A driverless truck needs a low rim round its nose and sides to carry a rubber contact edge, which stops the truck when it touches something. The rim hangs under a base plate whose underside is 72 mm above the floor; that plate is 700 mm wide and 405 mm long, with 65 mm front corners and an open back. The contact edge is 26 mm high, starts 54 mm above the floor and lies against the rim's outside and, above it, the lowest 8 mm of the plate's edge. Its aluminium rail can be tapped M5 from behind at any point, and its lead comes out at the middle of the nose, 62 mm up. Nothing may hang lower than 45 mm. The drive can press the edge against an obstacle with up to 2 kN. Yearly need: 150.

One strip of S235, 6 mm thick and 22 mm high, runs round three sides. It is laser-cut flat with its holes, and both corners are rolled to 65 mm outside, so the contact edge lies on a continuous face without an upright joint, flush with the plate's edge above it. The strip ends 50 mm above the floor.

It is welded to the plate along its top edge, from inside only, since the contact edge covers the seam outside. The fillet has a throat of 4 mm and leaves out 20 mm at each screw, to clear its head. A push of 2 kN at the screws, 10 mm below that weld, gives 20 N m. Even if only 100 mm of strip takes it, with 80 mm of weld beside the gap at the screw, the stress is 33 MPa in the strip and 94 MPa in the weld.

Six 5.5 mm holes take the M5 screws from inside: two in each side and two in the front, all 62 mm above the floor. An 8 mm hole at the middle of the nose passes the lead.

The part in FreeCAD (millimetres):

```python
"""Skirt."""

import FreeCAD as App
import Part
from FreeCAD import Vector

PX = Vector(1, 0, 0)
NX = Vector(-1, 0, 0)
NY = Vector(0, -1, 0)
NOSE_X, HALF_W, CORNER_R = -405, 350, 65
SKIRT_Z = 50
BASE_Z = 72
SKIRT_T = 6
CLEAR = {3: 3.4, 4: 4.5, 5: 5.5, 6: 6.6, 8: 9, 10: 11}


def rounded_block(inset):
    """A block open to the rear at x = 0, with its two nose corners rounded."""
    nose, half = NOSE_X + inset, HALF_W - inset
    block = Part.makeBox(-nose, 2 * half, BASE_Z - SKIRT_Z, Vector(nose, -half, SKIRT_Z))
    corners = [e for e in block.Edges if e.BoundBox.ZLength > 1 and abs(e.CenterOfMass.x - nose) < 0.01]
    return block.makeFillet(CORNER_R - inset, corners)


def drill(shape, d, depth, way, *points):
    return shape.cut([Part.makeCylinder(d / 2, depth, p, way) for p in points])


def seats(way, *points):
    """Where screw heads bear; the shanks point along way."""
    return [(p, way) for p in points]


def both_sides(way, *points):
    """Seats for the near side, as given, and their mirror images."""
    return seats(way, *points) + seats(Vector(way.x, -way.y, way.z), *[Vector(p.x, -p.y, p.z) for p in points])


def clearance(shape, screws):
    standard, d, length, places = screws
    for point, way in places:
        shape = drill(shape, CLEAR[d], length + 0.1, way, point - way * 0.1)
    return shape


CAP = "ISO4762"
# standard, d, length, seats; every screw and stud has a nylon locking patch on its thread
BUMPER_SCREWS = (
    CAP, 5, 14,
    both_sides(NY, *[Vector(x, SKIRT_T - HALF_W, SKIRT_Z + 12) for x in (-70, -300)])
    + both_sides(NX, Vector(NOSE_X + SKIRT_T, -170, SKIRT_Z + 12)),
)

skirt = rounded_block(0).cut(rounded_block(SKIRT_T))
skirt = drill(skirt, 8, SKIRT_T, PX, Vector(NOSE_X, 0, SKIRT_Z + 12))  # bumper lead
skirt = clearance(skirt, BUMPER_SCREWS)

result = skirt.removeSplitter()
Part.show(result)
```
